This plate lies on top of a quadcopter's four arms, clamps them against a lower plate and carries the video transmitter behind them. Take the frame's centre as datum, x forward.

M3 screws come up from below at (±10, ±10), (±15.25, ±15.25) and (±19, ±22). They must hold the arms even with everything above removed, and nobody can get a spanner in there. The four at (±19, ±22), and one more at (-64, 0), go on into 5 mm standoffs that carry the deck.

The transmitter is 27.5 mm long and 35 mm wide, centred at x = -43.3, with M2 threads in its underside on a 20 mm square. A capacitor 10 mm across lies on the centreline from x = 25 to 37.5 and rises through this plate's level; keep clear of it and its leads. Each arm pulls up with 14.5 N. Mass matters. The workshop routs sheet but has no carbon fibre. 400 a year.

The screws need threads that stay in the plate, so it has thirteen 4.2 mm holes for knurled M3 press nuts. The nuts go in from above. Their flanges bear on the top face, so tightening a screw from below pulls each nut home. The press fit needn't take that pull, but the knurl's bite in the hole must keep the nut from turning. The closest holes are 7.4 mm apart, which leaves 3.2 mm of sheet between them.

I rout the plate from 2.5 mm phenolic laminate. Ears reach out round the standoff screws at (±19, ±22), where the arms leave the clamp, and the sides draw in between them.

At the front the edge is cut back to x = 16.5 on the centreline, 8.5 mm behind the capacitor. At the back the plate narrows to a rounded tail just behind the last standoff. Four 2.2 mm holes take the transmitter's screws. An 11 x 22 mm window between them removes 0.8 g where the transmitter's body covers the gap.

The model, in build123d:

```python
"""Middle plate."""

import math
from build123d import *

PLATE_T = 2.5
POST_X, POST_Y = 19, 22  # the four standoffs round the stack
TAIL_X = -64
ROOT_XY = 10  # inner arm screws, on a 20 mm square
STACK_XY = 15.25  # standard 30.5 x 30.5 M3 stack pattern
M2_HOLE = 2.2
PRESS_D = 4.2
CORNERS = [(1, 1), (1, -1), (-1, -1), (-1, 1)]  # front left, front right, rear right, rear left
WAIST = [(27, 26, 3), (19, 32.5, 2.5), (0, 19.5, 26), (-19, 32.5, 2.5), (-27, 26, 3)]
MID_EDGE = [(16.5, 7, 5), (27, 19, 4), *WAIST, (-28, 19.5, 3), (-62.5, 17.5, 4), (-72.3, 0, 11)]
TAIL_WINDOW = (11, 22, 3)  # under the transmitter
VTX_X = -43.3
VTX_HOLES = 20


def four(x, y):
    return [(sx * x, sy * y) for sx, sy in CORNERS]


def both_sides(half):
    return [*half, *((x, -y, r) for x, y, r in reversed(half) if y)]


def outline(corners):
    """A face through corners (x, y, radius), each rounded by its radius."""
    with BuildSketch(mode=Mode.PRIVATE) as sketch:
        with BuildLine():
            points = [Vector(x, y) for x, y, _ in corners]
            if sum(a.cross(b).Z for a, b in zip(points, points[1:] + points[:1])) < 0:
                points, corners = points[::-1], corners[::-1]
            ends = []
            for k, (p, (_, _, r)) in enumerate(zip(points, corners)):
                back, on = (points[k - 1] - p).normalized(), (points[(k + 1) % len(points)] - p).normalized()
                reach = r / math.tan(math.radians(back.get_angle(on) / 2))
                ends.append((p + back * reach, p + on * reach))
                if r:
                    TangentArc(*ends[-1], tangent=-back)
            for (_, a), (b, _) in zip(ends, ends[1:] + ends[:1]):
                Line(a, b)
        make_face()
    return sketch.sketch


FRAME_HOLES = four(POST_X, POST_Y) + four(ROOT_XY, ROOT_XY) + four(STACK_XY, STACK_XY)
VTX_SCREWS = [(VTX_X + x, y) for x, y in four(VTX_HOLES / 2, VTX_HOLES / 2)]

with BuildPart() as plate:
    with BuildSketch():
        add(outline(both_sides(MID_EDGE)))
        with Locations(*FRAME_HOLES, (TAIL_X, 0)):
            Circle(PRESS_D / 2, mode=Mode.SUBTRACT)
        with Locations(*VTX_SCREWS):
            Circle(M2_HOLE / 2, mode=Mode.SUBTRACT)
        with Locations((VTX_X, 0)):
            RectangleRounded(*TAIL_WINDOW, mode=Mode.SUBTRACT)
    extrude(amount=PLATE_T)

result = plate.part
```
